Standing steadily is the boot's main task on this toy robot, so the finished boot, of two halves, should weigh at least 17 g; this is the outer half of the right one, 100,000 a year. From the floor under the hip, the knee axis is 1.6 mm forward and 19.8 mm up, where a thigh hub 6.6 mm wide, centred on the seam, turns on a 4 mm bore by 45 degrees back and 15 forward, with a 4 × 2 mm rubber ring on this side for friction. Round the hub the thigh has a kneecap of 7 mm radius, which ends in front in a skirt 25 degrees below level and behind in a flat 3.7 mm from the axis. The inner half has a 3.6 mm stub for the hub too, which ends on the seam, and a seat for the hub 3.35 mm from the seam. It brings 1.7 mm screws that reach 3.6 mm past the seam at the knee and at 7.8 mm forward, 4.7 mm up, and has 1.7 mm holes at 18 mm forward and 4.4 mm back, both 2.4 mm up; a child may pull the foot with 90 N.

Plastic of this size would weigh only a few grams, so the half is die-cast in zinc with 1 mm walls. I expect about 21 g for both halves, to be weighed. It is tumbled and painted.

The knee pivot is a 3.6 mm stub that ends on the seam, so the screw through it pulls metal against metal and cannot pinch the joint. Half of a 90 N pull puts about 5 MPa of shear in it. Bending is worse: 45 N at 3.1 mm from its root makes 140 N mm, or about 25 MPa, still far below the 200 MPa or so at which cast zinc yields. The ring's seat lies 4.75 mm from the seam. With the hub against the other half, that leaves 1.5 mm for the 2 mm ring, a squeeze of a quarter.

The back end of the slot stops the bent knee, and a 1.2 mm rib stops it when pushed forward. The screw holes are cored at 1.55 mm, ready for the screws to form their threads. Two 1.5 mm pins line up the halves. The 11 mm ankle disc is hollow behind, to keep its wall even.

The model, in CadQuery:

```python
"""Right boot outer.

The origin is on the floor under the hip, with x backward, y up and the seam on z = 0.
It is drawn as the left one, with its outside toward +z, and then mirrored, so its outside ends up toward -z.
"""

import math
from itertools import accumulate
import cadquery as cq

DRAFT = 1.5
FAR = 30  # past the outside of any half shell
RELIEF, BEVEL = 0.3, 0.35  # height of plates and depth of recesses, and the width of their sloping edges
GAP = 0.1  # beside the knee in its slot
PLAY = 0.2  # running clearance between mouldings
KNEE_Y, KNEE_Z = -1.6, 19.8
KNEE_BACK, KNEE_FORWARD = 45, 15
SMALL_ZINC_PILOT = 1.55
ZINC_DRAFT = 1
SMALL_BOSS = 4
LIMB_SCREW_L = 8
TIP_ROOM = 0.8  # pilot beyond a screw's tip
PIN_D, PIN_L, PIN_POST = 1.5, 2, 2  # locating pins, and the posts that carry them in zinc
WEB = 1
KNEE_R, KNEE_W, KNEE_HUB, KNEE_PIVOT, KNEE_SKIRT = 7, 6.6, 7.6, 3.8, 25  # the skirt's angle below level
KNEE_RING_ROOM = 1.45
KNEE_GLAND = 8.8
FOOT = ((0, -23.6, 8, 8.2, 0.9), (1.6, -24, 7.9, 8.6, 0.9), (3.4, -23.7, 7.7, 8.65, 0.9), (5, -22.4, 7.5, 8.45, 0.8), (7, -19.9, 7.1, 8.15, 0.65), (9, -17.3, 6.3, 7.65, 0.5), (10.5, -15.2, 5.2, 6.9, 0.35), (11.8, -12.8, 3.4, 5.6, 0.2))
SHIN = ((6, -15, 5, 7.3, 0.55), (11.8, -14, 5.3, 7.6, 0.55), (17, -12.3, 4.9, 7.6, 0.55), (20, -11, 4.5, 7.2, 0.55), (22.6, -9.5, 3.9, 6.4, 0.55), (25, -7.5, 2.9, 5, 0.55), (26.5, -5.8, 1.8, 3.7, 0.55), (27.4, -4.2, 0.5, 2.3, 0.55))
BOOT_TOP = 26.2  # a flat on each cheek, which would else end in a knife edge
BOOT_WALL = 1
STRAP, STRAP_H = ((-21, 13), (-21, 9.6), (-17.6, 9.2), (-13.2, 7.3), (-10.8, 3.2), (-3, 3.2), (3, 3.2), (6.5, 3.2), (9, 3.2), (9, 13)), 0.45
WELT = ((-13, 0.7), (-11.6, 2.2), (-3, 2.2), (3, 2.2), (6.5, 2.2), (9, 2.2), (9, 0.7), (6.5, 0.7), (3, 0.7), (-3, 0.7))
INSTEP = ((0, 17.1), (3.7, 17.1), (5.4, 11.8), (0, 11.8))  # seen from the front
TOE_STRIP, TOE_STRIP_H = ((0, 10), (5.2, 10), (4.6, 6.2), (3.7, 4), (3, 0.6), (0, 0.6)), 0.3  # seen from the front
BOOT_VENTS, BOOT_VENT_W = (((-9.2, 19.6), (-5.8, 17.6)), ((-7.6, 22), (-4.4, 20.1)), ((-5.8, 24.2), (-3.4, 22.8))), 1.2
ANKLE_AT = (-2, 12.5)
ANKLE = ((5.7, 0), (5.5, 7.5), (5.1, 10.1), (4.8, 10.4), (4, 10.4), (3.8, 10.1), (3.3, 10.1), (3.1, 10.4), (1.2, 10.4), (0, 9.9))  # radius, height
ANKLE_ROOM = 9.2
SOLE_SCREW_AT, BOOT_SEAT = (-7.8, 4.7), 4.4
BOOT_PINS = ((-18, 2.4), (4.4, 2.4))
KNEE_SLOT = 2.7  # its front edge, above the knee
KNEE_STOP_T = 1.2
KNEE_AT = (KNEE_Y, KNEE_Z)


def tan(degrees):
    return math.tan(math.radians(degrees))


def polar(length, degrees, start=(0, 0)):
    return start[0] + length * math.cos(math.radians(degrees)), start[1] + length * math.sin(math.radians(degrees))


def across(way, sense=1):
    """The unit vector square to a way in the plane, on its right, or on its left if sense is -1."""
    return cq.Vector(way.y * sense, -way.x * sense, 0).normalized()


def bar(a, b, width):
    """The corners of a bar from a to b."""
    a, b = cq.Vector(a), cq.Vector(b)
    side = across(b - a, -1) * (width / 2)
    return [a - side, b - side, b + side, a + side]


def turned(profile, at=(0, 0)):
    """A round solid along z, from its profile (radius, height)."""
    ends = [(0, p[1]) for p in (profile[-1], profile[0]) if p[0]]
    return (
        cq.Workplane("XZ")
        .polyline([*profile, *ends])
        .close()
        .revolve(360, (0, 0, 0), (0, 1, 0))
        .translate((*at, 0))
    )


def relief(ground, level, step, *outlines):
    """Plates that rise by step from the body ground to the body level, or with a negative step the tools for recesses.

    Their edges are bevelled, and run smoothly through any point at which the outline turns by less than 30 degrees.
    """
    tools = []
    for points in outlines:
        corners = [cq.Vector(p) for p in points]
        sides = list(zip(corners, corners[1:] + corners[:1]))
        sense = math.copysign(1, sum(a.cross(b).z for a, b in sides))
        path = [p for a, b in sides for p in (a, (a + b) * 0.5)]
        rings, sharp = ([], [], [], []), []
        for k, (a, b, c) in enumerate(zip(path[-1:] + path, path, path[1:] + path[:1])):
            n, m = across(b - a, sense), across(c - b, sense)
            out = (n + m) * (math.copysign(BEVEL, step) / (1 + n.dot(m)))
            ray = cq.Edge.makeLine(cq.Vector(b.x, b.y, FAR), cq.Vector(b.x, b.y, -FAR))
            hits = [v.Center() for s in ground.Solids() for v in s.intersect(ray).Vertices()]
            spot, normal = b, cq.Vector(0, 0, 1)
            if hits:
                spot = max(hits, key=lambda p: p.z)
                normal = ground.facesIntersectedByLine((b.x, b.y, FAR), (0, 0, -1))[0].normalAt(spot)
            steep = max(normal.z, 0.35)
            z, rise = spot.z + step / 2 / steep, max((abs(step) + out.dot(normal)) / steep, 0.2)
            for ring, shift, height in zip(rings, (out, out, out * -1, out * -1), (-3, z - rise, z + rise, FAR)):
                ring.append(b + shift + cq.Vector(0, 0, height))
            if math.degrees(n.getAngle(m)) > 30:
                sharp.append(k)
        sharp = sharp or [0, len(path) // 2]
        runs = list(zip(sharp, sharp[1:] + [sharp[0] + len(path)]))
        steps = [0, *accumulate((b - a).Length for a, b in zip(path * 2, (path * 2)[1:]))]
        wires = [
            cq.Wire.assembleEdges([cq.Edge.makeSpline((ring * 2)[i:j + 1], parameters=steps[i:j + 1]) for i, j in runs])
            for ring in rings
        ]
        tool = cq.Solid.makeLoft(wires, True)
        tools += (tool.intersect(level) if step > 0 else tool.cut(level)).Solids()
    return tools


def post(at, d, z0, z1=FAR, draft=DRAFT):
    """A boss, pin or hole along z: d across at z0, and widening by its draft toward z1."""
    return turned(((d / 2, z0), (d / 2 + abs(z1 - z0) * tan(draft), z1)), at)


def rib(a, b, width, draft=DRAFT):
    """A rib or block from a to b, with its tip at z = 0 and draft on all four sides."""
    length, more = math.dist(a, b), FAR * tan(draft)
    lengthwise = (
        cq.Workplane("XZ")
        .polyline([(0, 0), (length, 0), (length + more, FAR), (-more, FAR)])
        .close()
        .extrude(FAR, both=True)
    )
    crosswise = (
        cq.Workplane("YZ")
        .polyline([(-width / 2, 0), (width / 2, 0), (width / 2 + more, FAR), (-width / 2 - more, FAR)])
        .close()
        .extrude(FAR, both=True)
    )
    angle = math.degrees(math.atan2(b[1] - a[1], b[0] - a[0]))
    return lengthwise.intersect(crosswise).rotate((0, 0, 0), (0, 0, 1), angle).translate((*a, 0))


def blob(rows, grow=0.0, square=False):
    """Half of a rounded body, lofted through rows (y, x0, x1, height, fullness).

    Fullness 0 is nearly an ellipse, 1 a rounded box, with tighter corners if square. grow moves the surface out; all of it leaves the parting with draft.
    """
    middle, half = (rows[0][0] + rows[-1][0]) / 2, (rows[-1][0] - rows[0][0]) / 2
    sections = []
    for k, row in enumerate(rows):
        before, after, full = rows[max(k - 1, 0)], rows[min(k + 1, len(rows) - 1)], row[4]
        along = (row[0] - middle) / half
        slopes = [(after[i] - before[i]) / (after[0] - before[0]) for i in (1, 2, 3)]
        x0, x1, high = (v + grow * (way * math.hypot(1, s) + s * along) for v, s, way in zip(row[1:4], slopes, (-1, 1, 1)))
        rise, inset = high * (0.8 + full * 4 / 15), (x1 - x0) * 0.3 * (1 - full)
        crown, lean = (8 * high - rise) / 7 if square else 1.6 * high - rise / 2, tan(DRAFT)
        side = [(0, 0), (lean * rise, rise), *[(lean * crown + inset, crown)] * (1 + square)]
        poles = [(x0 + x, z) for x, z in side] + [(x1 - x, z) for x, z in side[::-1]]
        points = [cq.Vector(x, row[0] + along * (grow - lean * z), z) for x, z in poles]
        sections.append(cq.Wire.assembleEdges([cq.Edge.makeBezier(points), cq.Edge.makeLine(points[-1], points[0])]))
    return cq.Solid.makeLoft(sections)


def foot(grow=0.0):
    return blob(FOOT, grow, square=True)


def front_plate(ground, level, step, points, behind):
    """A plate on the boot's seam, whose outline is given from the front; it ends at x = behind."""
    view = cq.Location(cq.Plane(origin=(behind, 0, 0), xDir=(0, 0, 1), normal=(-1, 0, 0)))
    half = [(x or -1, y) for x, y in points]
    both = cq.Compound.makeCompound([ground, ground.mirror("XY")])
    return [s.moved(view) for s in relief(both.moved(view.inverse), level.moved(view.inverse), step, half)]


def boot_skin():
    sole, shin = foot(), blob(SHIN)
    skin = cq.Workplane(obj=sole)
    for plate in front_plate(sole, foot(TOE_STRIP_H), TOE_STRIP_H, TOE_STRIP, -16):
        skin = skin.union(plate)
    for plate in relief(sole, foot(STRAP_H), STRAP_H, STRAP, WELT):
        skin = skin.union(plate)
    skin = skin.union(shin)
    for plate in front_plate(shin, blob(SHIN, RELIEF), RELIEF, INSTEP, -9):
        skin = skin.union(plate)
    for vent in relief(shin, blob(SHIN, -RELIEF), -RELIEF, *(bar(a, b, BOOT_VENT_W) for a, b in BOOT_VENTS)):
        skin = skin.cut(vent)
    above = (
        cq.Workplane(cq.Plane(origin=(0, BOOT_TOP, 0), xDir=(1, 0, 0), normal=(0, 1, tan(DRAFT))))
        .rect(4 * FAR, 4 * FAR)
        .extrude(FAR)
    )
    return skin.union(turned(ANKLE, ANKLE_AT)).cut(above)


def boot_hollow():
    cheek, seat = KNEE_W / 2, KNEE_W / 2 + KNEE_RING_ROOM
    hollow = (
        cq.Workplane(obj=foot(-BOOT_WALL))
        .union(blob(SHIN, -BOOT_WALL))
        .union(post(ANKLE_AT, ANKLE_ROOM, 0, ANKLE[-1][1] - 1, draft=-DRAFT))
    )
    # the slot: its back end stops the bent knee
    back = polar(KNEE_HUB / 2, -KNEE_BACK, KNEE_AT)
    swept = (
        cq.Workplane("XY")
        .polyline([back, polar(FAR, 90 - KNEE_BACK, back), (-FAR, FAR + 10), (-FAR, KNEE_Z + KNEE_SLOT), (KNEE_Y - 2, KNEE_Z + KNEE_SLOT), (KNEE_Y - 2, back[1])])
        .close()
        .extrude(cheek + GAP)
    )
    front = (
        cq.Workplane("XY")
        .polyline([(-FAR, KNEE_Z - 2), (KNEE_Y, KNEE_Z - 2), (KNEE_Y, FAR), (-FAR, FAR)])
        .close()
        .extrude(cheek + GAP)
    )
    knee = cq.Workplane("XY").center(*KNEE_AT).circle(KNEE_R + PLAY).extrude(cheek + GAP).intersect(front)
    hollow = hollow.union(swept).union(knee)
    stop = polar(KNEE_R - 0.1, 180 + KNEE_SKIRT + KNEE_FORWARD, KNEE_AT)  # where the skirt lands when the knee is over-straight
    hollow = hollow.cut(rib((stop[0] + 0.6, stop[1] - KNEE_STOP_T / 2), (-FAR / 2, stop[1] - KNEE_STOP_T / 2), KNEE_STOP_T))
    # room for the ring to spread
    hollow = hollow.union(turned(((KNEE_GLAND / 2 + GAP, 0), (KNEE_GLAND / 2, seat - 0.7), (KNEE_GLAND / 2 - 0.7, seat)), KNEE_AT))
    hollow = hollow.cut(post(KNEE_AT, KNEE_HUB - 0.4, seat)).cut(post(KNEE_AT, KNEE_PIVOT - PLAY, 0, seat))
    for at in (SOLE_SCREW_AT, *BOOT_PINS):
        hollow = hollow.cut(rib(at, (at[0], 0), WEB, draft=ZINC_DRAFT))
    for at in BOOT_PINS:
        hollow = hollow.cut(post(at, PIN_POST, 0, draft=ZINC_DRAFT))
    hollow = hollow.cut(post(SOLE_SCREW_AT, SMALL_BOSS, 0))
    for at in (KNEE_AT, SOLE_SCREW_AT):
        hollow = hollow.union(post(at, SMALL_ZINC_PILOT, 0, LIMB_SCREW_L - BOOT_SEAT + TIP_ROOM, draft=-ZINC_DRAFT))
    return hollow


def make_left_boot_outer():
    half = boot_skin().cut(boot_hollow())
    for at in BOOT_PINS:
        half = half.union(turned(((PIN_D / 2, 0), (PIN_D / 2 - 0.03, 0.3 - PIN_L), (PIN_D / 2 - 0.3, -PIN_L)), at))
    return half


result = make_left_boot_outer().mirror("XY")
```
